- Holds a drone's folding arm open or folded. The rotor's reaction tries to fold it with 0.008 N m; a hand must still move it easily.
- Datum: the arm's pivot axis, x along the arm, heights from the arm's inner floor.
- It rides on a fixed 9 mm plastic spigot with two V notches, 0.7 deep, flanks at 40° to the tangent. The spigot enters through the arm's floor; at its top each notch is 0.5 deeper, a ramp that pushes the nose back.
- Coil spring: 3.1 outside, axis 1.6 above the floor, far end against a wall at x 11.9; about 8 N when 6 mm long.
- Guides: 5.7 apart at their tops, 5.6 at the floor, from x 4.9 to 9.75. A rib 3.3 above the floor covers the spring.
- During assembly the spigot is absent, and the spring must not push the plunger out.
- Dry, no grease later; 200,000 a year.

A piece that slides dry on plastic for years suggests acetal, and its flat outline moulds without slides.

The nose is a wedge with the notch's own 40° flanks, so it seats without play. About 8 N of spring gives 8 x tan 40° x 4.1 mm = 28 N mm, or 0.028 N m before friction, over three times the rotor's pull. The tip is cut off at x 4.05 and its corners are rounded, so it never bottoms in the notch. It backs out 0.45 mm to ride on the spigot, and 0.8 mm is free behind it.

There is little length between spigot and wall, so the plunger is a fork round its spring. The spring bears at x 5.9, in a slot 3.4 wide between two 1 mm legs. The body is 5.4 wide and 3 high, which leaves 0.11 to 0.15 a side in the guides. Ears at the legs' ends catch on the guides after 0.35 mm, which keeps the plunger in the arm until the spigot is there.

The model, in FreeCAD:

```python
"""Detent plunger. A fork round its spring, with a wedge nose, and ears that keep it in the arm until the pivot is in.
The origin is on the pivot's axis, but the arm's inner floor lies at z = 23.6 here, not at 0."""

from math import radians, tan
import FreeCAD as App
import Part
from FreeCAD import Vector

SPIGOT_D = 9
NOTCH_DEPTH, NOTCH_FLANK, PLUNGER_TRAVEL = 0.7, 40, (-0.35, 0.8)
PLUNGER_TIP, PLUNGER_FACE, PLUNGER_SEAT, PLUNGER_HALF, PLUNGER_H, PLUNGER_EAR = 4.05, 4.75, 5.9, 2.7, 3, 1
SPRING_D = 3.1
SPRING_SEAT = 11.9
PLUNGER_END = SPRING_SEAT - PLUNGER_TRAVEL[1]
ARM_WALL = 1.1
ARM_LOW = 22.5

apex, slope = SPIGOT_D / 2 - NOTCH_DEPTH, tan(radians(NOTCH_FLANK))
ear, slot = PLUNGER_END - PLUNGER_EAR, SPRING_D / 2 + 0.15
half = [(PLUNGER_TIP, (PLUNGER_TIP - apex) / slope), (PLUNGER_FACE, (PLUNGER_FACE - apex) / slope), (PLUNGER_FACE, PLUNGER_HALF), (ear, PLUNGER_HALF),
        (ear, PLUNGER_HALF + PLUNGER_EAR), (PLUNGER_END, PLUNGER_HALF + PLUNGER_EAR), (PLUNGER_END, slot), (PLUNGER_SEAT, slot)]
plan = [Vector(x, -y, ARM_LOW + ARM_WALL) for x, y in half] + [Vector(x, y, ARM_LOW + ARM_WALL) for x, y in half[::-1]]
plunger = Part.Face(Part.makePolygon(plan + plan[:1])).extrude(Vector(0, 0, PLUNGER_H))
nose = [e for e in plunger.Edges if abs(e.CenterOfMass.x - PLUNGER_TIP) < 1e-4 and abs(e.Length - PLUNGER_H) < 1e-4]
plunger = plunger.makeFillet(0.4, nose)

result = plunger
Part.show(result)
```
